- One of the two sliding legs of a hand-set tuning slide on a brass horn; 3,000 a year, two per horn.
- It slides in a fixed nickel silver tube with an 11.98 mm bore. It must seal with grease and stay where it is set.
- That bore is free for 23.5 mm from its mouth, up to the end of a fixed elbow.
- At its other end it is fixed in a ferrule with a 12.1 mm bore, 8 mm long. A return bend takes up the ferrule's first 3.8 mm.
- The ferrule's face meets the fixed tube's mouth when the slide is home.
- The air passage on either side is 11.2 mm and shouldn't narrow here.
- Load: 25 N sideways on the bend, 28 mm from the fixed tube's mouth when the slide is 10 mm out.
- Wet breath, frequent wiping.

Outside, the leg is ground to 11.95 mm, which leaves 0.03 mm in the fixed tube for grease to seal and hold. Inside, the bore should be no tighter than 11.2 mm. It is made 11.4 mm, and the wall comes to 0.275 mm.

That wall is thin but enough. If one leg took the whole push, 25 × 28 / 29 = 24 MPa. Nickel silver is chosen for its wear and for wet breath. The leg is turned first and ground last, so that it is parallel over its length.

It is 27 mm long: 4 mm soldered in the ferrule, and 23 mm in the fixed tube, which leaves 0.5 mm before the elbow. The last millimetre is eased by 0.1 mm a side, so the tip enters without scraping the bore.

CAD program (CadQuery, mm):

```python
"""First inner tube."""

import cadquery as cq

LAP = 4
TUBE_D, INNER_WALL = 12, 0.3
LEG_D = 11.95
END_GAP = 0.5
OUTER_TOP = 116
CROOK_Z = {1: 80.5, 3: 27.5}
INNER_L = {n: OUTER_TOP - z - 2 * LAP - END_GAP for n, z in CROOK_Z.items()}


def turned(*section):
    """A half section of (radius, z) points, revolved about Z."""
    return cq.Workplane("XZ").polyline(section).close().revolve(360, (0, 0, 0), (0, 1, 0))


def leg_line(start, end):
    """The outside of a sliding tube, eased at its tip."""
    r = LEG_D / 2
    return [(r, start), (r, end - 1), (r - 0.1, end)]


n = 1

bore = TUBE_D / 2 - INNER_WALL

result = turned((bore, 0), *leg_line(0, INNER_L[n]), (bore, INNER_L[n]))
```
